- Turns a servo's rotation into push and pull on wire rods.
- Datum: top of the spline, z up. The spline has 25 teeth, 5.9 mm over the tips and 5.4 at the roots, and is free down to z -3.6. The housing's top is at z -3.8.
- A 2.6 mm screw with a 4.9 mm head enters the shaft from above.
- Rods: 1.2 mm wire, on any of four sides, from 8 mm or closer to the axis out to 14 mm or more. Their bent ends hang up to 2.5 mm below and must clear the housing.
- 0.59 N m at stall, in both directions.
- Users fit it by hand. It must not rattle, nor drop off when the screw is out.
- 60 °C at most; 50,000 a year.

Four arms serve the four sides, each with 1.4 mm holes at 7.0, 10.1, 13.2 and 16.3 mm. At stall the outer hole sees 590 / 16.3 = 36 N. Where the arm leaves the hub it is 7.6 mm wide and 2.7 thick, and bends at about 15 MPa, low for glass-filled nylon. Beyond that it tapers, as the bending does. The corners between arms are rounded to 2 mm.

A hub lifts the arms 3.1 mm above the housing, so bent rod ends pass under them.

The spline socket is 3.4 mm deep. If every groove were tight, it would need a tool; if all were loose, it would rattle. So every fifth groove is 0.04 mm tight and the others have 0.02 mm of play: a thumb presses it on and it stays.

The screw head sits 1 mm deep on a 1 mm web over the shaft. The whole is moulded in one piece, gated at the hub's hidden end.

CAD program (CadQuery, mm):

```python
"""Horn. Its origin is on the axis at the hub's lower end, 3.4 mm below the top of the spline; z is up.
CASE_H and HORN_TOP are heights above the housing's underside."""

import math
import cadquery as cq

CASE_H = 38
EDGE_R = 0.3
DRAFT = 1
LEAD_IN = 0.3
ROOT_R = 0.35
CLEAR = 0.2  # between faces that must not meet
END_PLAY = 0.2
SPLINE_TEETH = 25
SPLINE_D = 5.9
SPLINE_ROOT_D = 5.4
SPLINE_PLAY, SPLINE_PRESS, SPLINE_TIGHT_EVERY = 0.02, 0.04, 5  # every fifth groove of the horn is tight: a thumb presses it on
HORN_TOP, HORN_T = 43.8, 2.7
HORN_HOLE_D, HORN_HOLE_R, HORN_HOLE_PITCH, HORN_HOLES = 1.4, 7, 3.1, 4
REACH = HORN_HOLE_R + (HORN_HOLES - 1) * HORN_HOLE_PITCH
ARM_TIP_R, ARM_ROOT_W, ARM_TAPER, ARM_CROTCH_R, ARM_KNEE_R = 1.9, 7.6, 13, 2, 8
GROOVE_D, RING_D, GROOVE_DEPTH, HEAD_SEAT_D, HEAD_SEAT_DEPTH = 9, 6.8, 0.7, 5.6, 1
HORN_HUB_D, HORN_WEB_T = 8.6, 1
HORN_CLEAR_D = 2.8
SPLINE_TOP = HORN_TOP - HEAD_SEAT_DEPTH - HORN_WEB_T
HORN_Z = CASE_H + END_PLAY + CLEAR
HORN_SOCKET_L = SPLINE_TOP - HORN_Z


def disc(d, z, height, taper):
    """A round disc from the height z, up or down, that narrows away from z."""
    r, h = d / 2, abs(height)
    end_r = r - h * math.tan(math.radians(taper))
    direction = cq.Vector(0, 0, math.copysign(1, height))
    return cq.Workplane(obj=cq.Solid.makeCone(r, end_r, h, cq.Vector(0, 0, z), direction))


def rings(body, *places):
    """The circles at these heights, of about these diameters."""
    return body.edges().filter(
        lambda edge: edge.geomType() == "CIRCLE"
        and any(abs(edge.Center().z - z) < 1e-4 and abs(2 * edge.radius() - d) < 0.45 for z, d in places)
    )


def serration(z, play=0, press=0):
    """The 25T servo spline, with a tooth toward -y."""
    corners = ((-0.42, SPLINE_ROOT_D), (-0.1, SPLINE_D), (0.1, SPLINE_D), (0.42, SPLINE_ROOT_D))
    fits = [play if k % SPLINE_TIGHT_EVERY else -press for k in range(SPLINE_TEETH)]
    points = []
    for k, fit in enumerate(fits):
        for part, d in corners:
            angle = math.radians((k + part) * 360 / SPLINE_TEETH)
            points.append(((d + fit) / 2 * math.sin(angle), -(d + fit) / 2 * math.cos(angle)))
    return cq.Workplane("XY", origin=(0, 0, z)).polyline(points).close()


under, top = HORN_TOP - HORN_T - HORN_Z, HORN_TOP - HORN_Z
taper = math.radians(ARM_TAPER)
tip = (REACH + ARM_TIP_R * math.sin(taper), ARM_TIP_R * math.cos(taper))
knee = (tip[0] - (ARM_ROOT_W / 2 - tip[1]) / math.tan(taper), ARM_ROOT_W / 2)


def star(z, inset=0):
    """The outline of the four arms at the height z, drawn in by the inset."""
    tip_r, knee_r = ARM_TIP_R - inset, ARM_KNEE_R - inset
    knee_x = knee[0] - ARM_KNEE_R * math.tan(taper / 2)
    knee_y = knee[1] - ARM_KNEE_R
    side = [
        (ARM_ROOT_W / 2 + ARM_CROTCH_R, ARM_ROOT_W / 2 - inset),
        (knee_x, knee_y + knee_r),
        (knee_x + knee_r * math.sin(taper), knee_y + knee_r * math.cos(taper)),
        (REACH + tip_r * math.sin(taper), tip_r * math.cos(taper)),
    ]
    arm = [(x, -y) for x, y in side] + side[::-1]
    points = [(c * x - s * y, s * x + c * y) for c, s in ((1, 0), (0, 1), (-1, 0), (0, -1)) for x, y in arm]
    outline = cq.Workplane("XY", origin=(0, 0, z)).moveTo(*points[0])
    # Straight edges and tangent arcs take turns
    for line_end, arc_end in zip(points[1::2], points[2::2] + points[:1]):
        outline = outline.lineTo(*line_end).tangentArcPoint(arc_end, relative=False)
    return outline.close().val()


arms = cq.Solid.makeLoft([star(under), star(top, HORN_T * math.tan(math.radians(DRAFT)))], True)
horn = cq.Workplane(obj=arms).faces(">Z").edges().fillet(EDGE_R)
for k in range(HORN_HOLES):
    horn = horn.cut(
        cq.Workplane("XY", origin=(0, 0, under))
        .polarArray(HORN_HOLE_R + k * HORN_HOLE_PITCH, 0, 360, 4)
        .circle(HORN_HOLE_D / 2)
        .extrude(HORN_T)
    )

# Groove and ring round the screw's seat
horn = (
    horn.cut(disc(GROOVE_D, top, -GROOVE_DEPTH, 5))
    .union(disc(RING_D, top - GROOVE_DEPTH, GROOVE_DEPTH, 5))
    .cut(disc(HEAD_SEAT_D, top, -HEAD_SEAT_DEPTH, 5))
)
horn = rings(
    horn,
    (top - GROOVE_DEPTH, GROOVE_D),
    (top - GROOVE_DEPTH, RING_D),
    (top - HEAD_SEAT_DEPTH, HEAD_SEAT_D),
    (top, RING_D),
).fillet(0.2)

# Hub with the 25T servo spline
horn = horn.union(disc(HORN_HUB_D, under, -under, DRAFT))
horn = rings(horn, (under, HORN_HUB_D)).fillet(ROOT_R)
horn = (
    horn.cut(serration(0, SPLINE_PLAY, SPLINE_PRESS).extrude(HORN_SOCKET_L))
    .cut(disc(SPLINE_D + LEAD_IN, 0, 2 * LEAD_IN, 45))
    .cut(cq.Workplane("XY", origin=(0, 0, HORN_SOCKET_L)).circle(HORN_CLEAR_D / 2).extrude(HORN_WEB_T))
)

result = horn
```
